Design the output shaft of an air-driven actuator. A rack turns it through half a turn. Positions run along the shaft from the rack's mid-plane, positive toward the output.

- Rack: 10 mm wide, module 0.8, 20° teeth, rolling line 6.4 mm from the axis, datum line 6.48. At mid-swing a gap between its teeth is centred on the shaft, and the output key points straight away from the rack.
- Caged needles run directly on the shaft, 8 mm inside, centred at ±17.2.
- Washers with an 8.1 mm hole limit end movement; the shaft assembly fills −11.95 to +11.95 between them.
- A stop collar with a 9 mm bore fills +5.5 to +11.95. It is pressed on, with a 3 mm key opposite the output key.
- Output: 8 g6 to +45, key 3 × 3 × 14 centred at +35. Far end: a 6 mm square, 7.5 long, ending at −30.

It is inserted through a 16 mm hole. Stall torque is 4.5 N·m and the side load 29 N at +35. Make 5,000 a year.

A rolling radius of 6.4 mm at module 0.8 means 16 teeth, whose roots are 11 mm across. A separate gear on an 8 mm shaft would keep 1.5 mm of wall, and a keyway would take nearly all of that. So I hob the teeth on the shaft. Their tips measure 14.6 mm and pass the 16 mm hole.

Needles running on the steel call for a hard surface over a tough core: 16MnCr5, turned, case hardened and ground between centres. Small undercuts let the wheel run out at the shoulders.

The pinion is 11 mm wide, 0.5 more than the rack on each side, and its tooth ends are chamfered to slide into mesh. A 10 mm shoulder meets the front washer. The collar's seat is ground to 9.03 mm for the press fit.

The 6 mm square is the tightest spot in torsion: 4,520/(0.208 × 6³) = 100 MPa.

The model, in CadQuery:

```python
"""Shaft."""

from math import acos, cos, pi, radians, sin, tan
import cadquery as cq

DRILL_POINT = 140
BODY_SIDE = 40
RECESS_DEPTH = 2.5
LEAD_IN = 0.3
HALF = BODY_SIDE / 2
SEAT_Y = HALF - RECESS_DEPTH
SHAFT_D = 8
SLEEVE_LENGTH = 4.4  # of each needle bearing's housing, inward from its seat on the actuator's body
THRUST_THICK = 1
END_PLAY = 0.3
SHOULDER_Y = SEAT_Y - SLEEVE_LENGTH - THRUST_THICK - END_PLAY / 2
MODULE, TEETH, SHIFT, PRESSURE_ANGLE = 0.8, 16, 0.1, 20
BACKLASH = 0.04  # on each of pinion and rack
PINION_WIDTH = 11
TOOTH_LEAD = 0.5  # chamfer on the teeth's ends, which slide into mesh
ROLL_R = MODULE * TEETH / 2
TIP_R = ROLL_R + MODULE * (1 + SHIFT)
ROOT_R = TIP_R - 2.25 * MODULE
TOOTH_PITCH = pi * MODULE
FRONT_END, REAR_END = HALF + 10, HALF + 25  # the rear end is the output, with a key
SQUARE, SQUARE_LENGTH = 6, 7.5
CENTRE_D, CENTRE_PILOT, CENTRE_DEPTH = 3.6, 1.6, 3.5
SHOULDER_D = 10
STOPPER_BORE, STOPPER_PRESS = 9, 0.03  # H6/u6, both ground: friction holds 9 N m, twice the stall torque, so the key only clocks and backs it up
STOPPER_SEAT_D = STOPPER_BORE + STOPPER_PRESS
KEY, KEY_SEAT, KEYWAY = 3, 1.8, 2.98  # DIN 6885 keys, tight in P9 keyways
OUTPUT_KEY_LENGTH, OUTPUT_KEY_Y = 14, 35
STOP_KEY_LENGTH = 6  # square at its outer end, for a longer flank
STOP_KEY_Y = (PINION_WIDTH / 2 + SHOULDER_Y) / 2
STOP_KEYWAY_LENGTH, STOP_KEYWAY_Y = STOP_KEY_LENGTH + KEY / 2, STOP_KEY_Y + KEY / 4
END_CHAMFER = 0.4
UNDERCUT_DEPTH, UNDERCUT_WIDTH = 0.2, 0.7  # run-out for the grinding wheel


def turned(*points):
    """A closed outline of (radius, z) points, revolved about Z."""
    return cq.Workplane("XZ").polyline(points).close().revolve(360, (0, 0, 0), (0, 1, 0))


def ring(outside, inside, height):
    return cq.Workplane("XY").circle(outside / 2).circle(inside / 2).extrude(height)


def tooth_gaps():
    """The room around the involute teeth; one stands on +X, in line with the output key."""
    alpha = radians(PRESSURE_ANGLE)
    base_r = ROLL_R * cos(alpha)
    involute = lambda a: tan(a) - a
    half_at_base = (TOOTH_PITCH / 2 + 2 * SHIFT * MODULE * tan(alpha) - BACKLASH) / (2 * ROLL_R) + involute(alpha)
    flank = [(r, half_at_base - involute(acos(min(base_r / r, 1)))) for r in (base_r + (TIP_R - base_r) * (k / 5) ** 1.5 for k in range(6))]
    at = lambda r, a: (r * cos(a), r * sin(a))
    step = 2 * pi / TEETH
    foot = half_at_base + 0.03
    outline = cq.Workplane("XY").circle(TIP_R + 1).moveTo(*at(ROOT_R, -foot))
    for k in range(TEETH):
        middle = k * step
        rising, falling = ([at(r, middle + s * a) for r, a in flank] for s in (-1, 1))
        outline = (
            outline.lineTo(*rising[0])
            .spline(rising)
            .threePointArc(at(TIP_R, middle), falling[-1])
            .spline(falling[::-1])
            .lineTo(*at(ROOT_R, middle + foot))
            .threePointArc(at(ROOT_R, middle + step / 2), at(ROOT_R, middle + step - foot))
        )
    return outline.close().extrude(PINION_WIDTH / 2, both=True)


def shaft_outline():
    """The turned outside as (radius, z), from the square end to the keyed end."""
    r, shoulder, seat, half = SHAFT_D / 2, SHOULDER_D / 2, STOPPER_SEAT_D / 2, PINION_WIDTH / 2
    return [(r - END_CHAMFER, -FRONT_END), (r, END_CHAMFER - FRONT_END), (r, -SHOULDER_Y), (shoulder, -SHOULDER_Y), (shoulder, -half),
            (TIP_R - TOOTH_LEAD, -half), (TIP_R, TOOTH_LEAD - half), (TIP_R, half - TOOTH_LEAD), (TIP_R - TOOTH_LEAD, half), (seat, half),
            (seat, SHOULDER_Y - LEAD_IN), (seat - LEAD_IN, SHOULDER_Y), (r, SHOULDER_Y), (r, REAR_END - END_CHAMFER), (r - END_CHAMFER, REAR_END)]


def centre_hole():
    """The room of a centre hole that runs from z = 0 down, with the drill's point and a conical mouth."""
    pilot = CENTRE_PILOT / 2
    cone = (CENTRE_D / 2 - pilot) / tan(radians(30))
    return turned((0, 0), (CENTRE_D / 2, 0), (pilot, -cone), (pilot, -CENTRE_DEPTH),
                  (0, -CENTRE_DEPTH - pilot / tan(radians(DRILL_POINT / 2))))


shaft = turned((0, -FRONT_END), *shaft_outline(), (0, REAR_END))

for d, z in ((SHAFT_D, -SHOULDER_Y - UNDERCUT_WIDTH), (STOPPER_BORE, PINION_WIDTH / 2), (SHAFT_D, SHOULDER_Y)):
    shaft = shaft.cut(ring(SHOULDER_D, d - 2 * UNDERCUT_DEPTH, UNDERCUT_WIDTH).translate((0, 0, z)))

shaft = shaft.cut(tooth_gaps())

shaft = shaft.cut(
    cq.Workplane("XY").workplane(offset=-FRONT_END).circle(SHAFT_D).rect(SQUARE, SQUARE).extrude(SQUARE_LENGTH)
)

for side, d, length, middle in ((1, SHAFT_D, OUTPUT_KEY_LENGTH, OUTPUT_KEY_Y), (-1, STOPPER_BORE, STOP_KEYWAY_LENGTH, STOP_KEYWAY_Y)):
    floor = cq.Plane(origin=(side * (d / 2 - KEY_SEAT), 0, middle), xDir=(0, 0, 1), normal=(side, 0, 0))
    shaft = shaft.cut(cq.Workplane(floor).slot2D(length, KEYWAY).extrude(KEY))

shaft = shaft.cut(centre_hole().rotate((0, 0, 0), (1, 0, 0), 180).translate((0, 0, -FRONT_END)))
shaft = shaft.cut(centre_hole().translate((0, 0, REAR_END)))

result = shaft
```
